A 39 kg indoor robot needs a floating bumper round its base. It also serves as the grip by which two people lift the robot. Ten a year.

Datum: robot's centre on the floor; x left, y rear, z up, mm.
- Hung by M4 screws from below into a face at z = 118: four pairs, 20 apart along the edge, centred at (±205.9, 142.3) and (±197.1, -174.2).
- Six pairs of steel jaws, fixed to the chassis, have faces at z = 114 and 154, and tips at (±231, 80), (±55, 256) and (±55, -272). They must catch a rim between them when the robot is lifted or the bumper is trodden on.
- Switch plungers end at y = 250 (z = 142), y = -266 (z = 133) and (±227, 35) (z = 142). An upright wall must stand 1 mm from each. The switches slide ±4 mm in slots, and are set against the fitted bumper.
- Wheels inside reach x = ±221 at y = -45, and (±138, 224) at the rear. The front casters sweep a radius of 62 mm about (±90, -194).
- Stay within 620 x 700 mm and z = 40 to 154.
- Knocks, wet mopping.

The bumper needs an outer face to take knocks and an inner wall to press the switches, so I make it a closed hollow ring. Rotational moulding gives that in one piece without a core, and at ten a year its simple mould is affordable. HDPE takes knocks and water.

The wall is 3 mm. The outline is an oval of 553 x 630 mm, widest at 88 mm above the floor, so that height touches first. It draws in 27 mm at the top and 18 mm at the bottom.

The inner wall is stepped. Above z = 118 it stands 46 mm inside the outline at the sides and 56 mm at the ends, which brings it to the switches. Below, it steps out to 26 mm and clears the wheels. The step's underside is the ledge for the eight screws, with 6 mm holes for rivet nuts. The rim from 118 to 150 leaves 4 mm to the jaws above and below, which overlap it by at least 10 mm. The inner corners have 6 mm radii.

The part in build123d (millimetres):

```python
"""Skirt."""

import math
from build123d import *

WIDTH, DEPTH = 553, 630
BASE_Y, FULL = -8, 2.1
WALL = 3  # moulded HDPE
SKIRT_TOP, SKIRT_WIDEST, SKIRT_BOTTOM = 150, 88, 48
SKIRT_SHOULDER, SKIRT_HEEL = 27, 18  # how far the outline draws in at the top and at the bottom
SKIRT_INSIDE, SKIRT_INSIDE_LOW, SKIRT_LEDGE_Z = (46, 56), 26, 118  # its inner wall, at the sides and at the ends, steps out at a ledge
HANGER_ANGLES = (35, -39, 219, 145)
HANGER_PITCH = 20
HANGER_REACH = 40
RIVET_NUT = (6, 10)
MOUNT_INSET = 77
SIDES = (1, -1)
Z = Vector(0, 0, 1)
ON_Z = (Align.CENTER, Align.CENTER, Align.MIN)
CUT = Mode.SUBTRACT


def polar(r, degrees):
    return r * math.cos(math.radians(degrees)), r * math.sin(math.radians(degrees))


def grid(pitch, at=(0, 0)):
    """The corners of a hole pattern; two holes if one pitch is 0."""
    return sorted({(at[0] + i * pitch[0] / 2, at[1] + j * pitch[1] / 2) for i in SIDES for j in SIDES})


def oval_point(a, b, n, y, degrees):
    c, s = polar(1, degrees)
    r = (abs(c / a) ** n + abs(s / b) ** n) ** (-1 / n)
    return Vector(r * c, y + r * s)


ROUND = range(90, 450, 10)


def skirt_place(inset, degrees):
    """A point so far inside the skirt's outline, with its y pointing outward."""
    p, q, r = (oval_point(WIDTH / 2, DEPTH / 2, FULL, BASE_Y, degrees + k) for k in (0, -0.1, 0.1))
    return Plane(p, (q - r).normalized(), Z).location * Pos(0, -inset)


def skirt_inside(degrees):
    """The rim is narrower at the sides, where the drive wheels stand."""
    sides, ends = SKIRT_INSIDE
    return sides + (ends - sides) * math.sin(math.radians(degrees)) ** 4


def flat(place):
    return place.position.X, place.position.Y


HANGERS = [skirt_place(MOUNT_INSET, t) for t in HANGER_ANGLES]
HANGER_HOLES = grid((HANGER_PITCH, 0), (0, HANGER_REACH))
SKIRT_SCREWS = [flat(place * Pos(*at)) for place in HANGERS for at in HANGER_HOLES]


def round_bar(d, z0, z1, at=(0, 0), plane=Plane.XY, mode=Mode.ADD):
    with Locations(plane * Pos(*at, min(z0, z1))):
        Cylinder(d / 2, abs(z1 - z0), align=ON_Z, mode=mode)


def skirt_section(inside, wall):
    """The skirt's section: x runs inward from its outline, y is the height."""
    with BuildSketch() as section:
        with BuildLine():
            heel, shoulder = (SKIRT_HEEL, SKIRT_BOTTOM), (SKIRT_SHOULDER, SKIRT_TOP)
            Bezier(heel, (8, SKIRT_BOTTOM), (0, SKIRT_BOTTOM + 16), (0, SKIRT_WIDEST))
            Bezier((0, SKIRT_WIDEST), (0, SKIRT_TOP - 28), (12, SKIRT_TOP), shoulder)
            FilletPolyline(shoulder, (inside, SKIRT_TOP), (inside, SKIRT_LEDGE_Z), (SKIRT_INSIDE_LOW, SKIRT_LEDGE_Z),
                           (SKIRT_INSIDE_LOW - 1, SKIRT_BOTTOM), heel, radius=6)
        make_face()
        if wall:
            offset(amount=-wall)
    return section.face()


def skirt_body(wall=0):
    sections = [(skirt_place(0, t) * Rot(0, 0, -90) * Rot(90, 0, 0) * skirt_section(skirt_inside(t), wall)).outer_wire() for t in ROUND]
    return Solid.make_loft(sections + sections[:1])


with BuildPart() as p:
    add(skirt_body())
    add(skirt_body(WALL), mode=CUT)
    for at in SKIRT_SCREWS:
        round_bar(RIVET_NUT[0], SKIRT_LEDGE_Z - 1, SKIRT_LEDGE_Z + WALL + 2, at, mode=CUT)  # for the hangers' rivet nuts

result = p.part
```
